In a motor's holding brake, a friction disc is squeezed from the front with 1,310 N. We need the fixed plate behind it.

Take the disc's rear face as datum, rearward positive. The lining is a ring 88 to 106 across. Inside it the disc's hub, 70 across, turns and reaches 5.3. Three spacer sleeves, 8 outside and 4.3 inside, end at the datum on a 116 circle at 30, 150 and 270 degrees, anticlockwise as seen from the front; M4 threads lie beyond them. The motor's live winding starts at 7.8, inside a guard ring, 128 to 132 across, that starts at 6.1. The plate goes in through a housing bore of 132. A connector 12 wide, from radius 59.5 outward, passes through at 105 degrees.

Half the brake's torque, 25 Nm, ends here. Expect 140 °C, dry, and 3,000 a year.

Depth is the scarce thing, with live wire 7.8 mm behind the datum. I make the plate 4.8 thick with countersunk M4 holes, so the heads lie flush and 3 mm stays free to the winding.

The plate is a ring, 128 across with an 84 bore, which backs the whole lining and clears the disc's hub by 7 mm. Between two sleeves it acts as a clamped beam 22 wide and 121 long under 437 N: about 50 MPa, and 0.05 mm of sag if I ignore twist. The linings can bed in to that, but it takes a share of the brake's small working gap, so it wants measuring.

A rim notch, 16 wide down to radius 58, passes the connector with 2 mm at each side.

S235 is cheap and wears well against an organic lining. It is laser cut, drilled in a jig, ground on the friction face and blackened.

The part in OpenSCAD (millimetres):

```openscad
// Counterplate. z = 0 is its rear face, with the countersinks, and z runs forward; the friction face, at the brief's datum, is z = 4.8.

$fn = 96;
RIM_FN = 360;
eps = 0.01;

CLEAR_4 = 4.5;
BRAKE_D = 128;
COUNTER_T = 4.8;
COUNTER_BORE = 84;
SLEEVE_PCD = 116;
BRAKE_WAY_ANGLE = 105;
PLATE_NOTCH = [16, 58, 2];  // width, floor and corners

SINK_D = 9;

module bolt_circle(d, count, start = 0) {
    for (k = [0 : count - 1])
        rotate(start + 360 * k / count)
            translate([d / 2, 0, 0])
                children();
}

module annulus(outside, bore) {
    difference() {
        circle(d = outside, $fn = RIM_FN);
        circle(d = bore, $fn = RIM_FN);
    }
}

// A notch in the plate's rim, in line with the connector.
module rim_notch(w, floor_r, r) {
    rotate(BRAKE_WAY_ANGLE)
        translate([floor_r + w / 2, 0])
            offset(r = r)
                square(w - 2 * r, center = true);
}

// A through hole with a 90 degree countersink in the rear face.
module countersunk_hole(d, sink_d, t) {
    rotate_extrude()
        polygon([
            [0, -eps],
            [sink_d / 2 + eps, -eps],
            [d / 2, (sink_d - d) / 2],
            [d / 2, t + eps],
            [0, t + eps]
        ]);
}

difference() {
    linear_extrude(COUNTER_T)
        difference() {
            annulus(BRAKE_D, COUNTER_BORE);
            rim_notch(PLATE_NOTCH[0], PLATE_NOTCH[1], PLATE_NOTCH[2]);
        }
    bolt_circle(SLEEVE_PCD, 3, 30)
        countersunk_hole(CLEAR_4, SINK_D, COUNTER_T);
}
```
